Twenty-four wells of a disposable culture plate share this one transparent floor, through which a microscope or reader looks from below. Taking the floor's upper face as datum and the plate's centre as origin, a black polystyrene frame is to be sealed to it, without adhesive, on 24 rings, 14.4 mm inside and 16.5 mm outside, on a 6 x 4 grid at 18 mm; the frame's recess around it measures 109.6 x 73.6 mm at its mouth, 1.0 mm below the datum, with corners of 1.3 mm radius and sides that close in by 3° towards the rings. A pipette tip 1 mm wide may press on any window with 5 N, the underside must stay within the recess so that it isn't scratched, and 200,000 are made a year for use with watery samples at -20 to 60 °C.

The floor must be clear, survive the tip and seal to polystyrene without adhesive. Clear medical polystyrene, which welds to itself, does this; it is injection moulded between polished faces.

It is a plain sheet of even thickness, because steps in a window would disturb the view. At 0.75 mm, the 5 N tip causes about 15 MPa at a window's middle and bends it by 0.04 mm. At 0.5 mm the stress would be 34 MPa, too near the material's strength. The underside stays 0.25 mm inside the recess.

The outline of 109 x 73 mm leaves 0.3 mm of play a side, and at least 0.9 mm of sheet beyond the outer rings even when pushed to one side. As the face is flat, that play doesn't affect the seals. The edges lean by 3°, like the recess, which also releases the sheet from its mould. A wide gate on one long edge keeps its mark out of the windows.

CAD program (build123d, mm):

```python
"""Clear base, drawn upwards from its underside at z = 0; the brief's datum, the upper face, is at z = 0.75."""

from build123d import *

BASIN_L, BASIN_W, BASIN_R = 109, 73, 1
BASE_L, BASE_W, BASE_R, BASE_T = BASIN_L, BASIN_W, BASIN_R, 0.75
EDGE_DRAFT = 3

with BuildPart() as base:
    with BuildSketch():
        RectangleRounded(BASE_L, BASE_W, BASE_R)
    extrude(amount=BASE_T, taper=EDGE_DRAFT)

result = base.part
```
